Each of the two mask sensors on our robot's gripper needs a piece that clamps it down and fills the notch above it in the gripper's cover. With 200 robots a year that makes 400 pieces; we machine everything and keep no moulds.

Take the sensor's top face as the datum. The sensor is a flat plastic case, 16 mm wide, 18 mm long and 4.5 mm thick, with two screw holes 9 mm apart along its length. These lie 6 mm from its outer side. The inner 4 mm of its width, with the lens in the front face, lies under the gripper's cover. Under the sensor, the gripper's base has M2 threads, only 3 mm deep.

The notch is 12.4 mm wide and runs 19 mm back from the gripper's front. The cover's top is 10.5 mm above the datum. Clean air falls on these surfaces, and they are wiped with isopropanol. There is no load but the clamping.

One block does both jobs. It is 12 × 18.8 mm, so it fills the notch's width with 0.2 mm at each side and leaves the sensor's inner 4 mm to the cover. In front it is level with the sensor, and at the back it reaches 0.8 mm past it, which leaves 19 − 18.8 = 0.2 mm there too. A cap only as long as the sensor would leave 19 − 18 = 1 mm of the notch open, where a wipe can catch and isopropanol can run down to the sensor's lead. The 0.2 mm gap is no seal, so the wipe should be damp and not dripping. The two rear corners have a 2 mm radius to clear the notch's own 2 mm corners. At 10.5 mm high its top is flush with the cover, and a wipe then passes over without catching.

The screws decide the inside. The base offers 3 mm of thread, and the sensor takes 4.5 mm. Two 4.3 mm counterbores leave 4.5 mm of cap under the heads, so a 12 mm M2 screw uses exactly 12 − 4.5 − 4.5 = 3 mm of thread. Without the counterbores the screws would have to be 18 mm long, and their heads would stand above the cover.

I mill it from black acetal. Acetal withstands isopropanol, needs no coating, and is soft enough not to mark the sensor's plastic case. At 400 a year a block with two stepped holes is quick to machine, so a mould would not pay. The front corners have a 1 mm radius, and tumbling removes the burrs.

The model, in build123d:

```python
"""Sensor cap. Clamps a mask sensor and shuts the cover's notch over it."""

from build123d import *

LINK_GAP = 2
LOWER_Z = 685
LOWER_H = 37
LOWER_LID = 4
UPPER_H = 35
UPPER_LID = 3
UPPER_Z = LOWER_Z + LOWER_H + LOWER_LID + LINK_GAP
HAND_Z = UPPER_Z + UPPER_H + UPPER_LID + LINK_GAP
HAND_T = 5
GRIPPER_Z = HAND_Z + HAND_T
GRIPPER_T = 6
GRIPPER_FRONT = -226
EYE_X, EYE_CAP = 79, (12, 18.8, 10.5)
EYE = (16, 18, 4.5)
EYE_SEAT = 3
SIDES = (-1, 1)
AT_EYES = [Pos(s * EYE_X, GRIPPER_FRONT + EYE[1] / 2, GRIPPER_Z + GRIPPER_T - EYE_SEAT) for s in SIDES]
AT_EYE_CAPS = [at * Pos(0, 0, EYE[2]) for at in AT_EYES]
CLEAR = {2: 2.4, 2.5: 2.9, 3: 3.4, 4: 4.5, 5: 5.5, 8: 9}
COUNTERBORE = {2: 4.3, 2.5: 5, 3: 6, 4: 8, 5: 9.5, 8: 15}
CAP = "ISO4762"
SUNK = "ISO10642"


class Screws:
    """Like screws of one joint. Each place lies under a head, with the shank along its -z; grip is the length that passes before the thread."""

    def __init__(self, name, standard, d, length, grip, places):
        self.name, self.standard, self.d = name, standard, d
        self.length, self.grip, self.places = length, grip, places


def seated(name, standard, d, length, grip, seats):
    """Screws placed by the points at which they enter the tapped piece."""
    return Screws(name, standard, d, length, grip, [seat * Pos(0, 0, grip) for seat in seats])


EYE_SCREWS = seated("Mask sensor screw", CAP, 2, 12, 9, [at * Pos(0, s * 4.5) for at in AT_EYES for s in SIDES])
ON, UNDER, CUT = (Align.CENTER, Align.CENTER, Align.MIN), (Align.CENTER, Align.CENTER, Align.MAX), Mode.SUBTRACT


def seen_from(at, places):
    return [at.inverse() * p for p in places]


def drill(screws, at, sink=0, part=slice(None)):
    """Clearance holes in the piece that stands at `at`: countersunk for sunk heads, counterbored by `sink`."""
    with Locations(*seen_from(at, screws.places[part])):
        Cylinder(CLEAR[screws.d] / 2, screws.length, align=UNDER, mode=CUT)
        if screws.standard == SUNK:
            Cone(screws.d / 2, 1.12 * screws.d, 0.62 * screws.d, align=UNDER, mode=CUT)
        if sink:
            Cylinder(COUNTERBORE[screws.d] / 2, sink, align=ON, mode=CUT)


with BuildPart() as p:
    with BuildSketch() as plan:
        with Locations((0, (EYE_CAP[1] - EYE[1]) / 2)):  # level with the sensor in front, and past it at the back
            Rectangle(*EYE_CAP[:2])
        fillet(plan.vertices().group_by(Axis.Y)[-1], 2)  # clears the notch's corners
        fillet(plan.vertices().group_by(Axis.Y)[0], 1)
    extrude(amount=EYE_CAP[2])
    drill(EYE_SCREWS, AT_EYE_CAPS[0], sink=EYE_CAP[2])

result = p.part
```
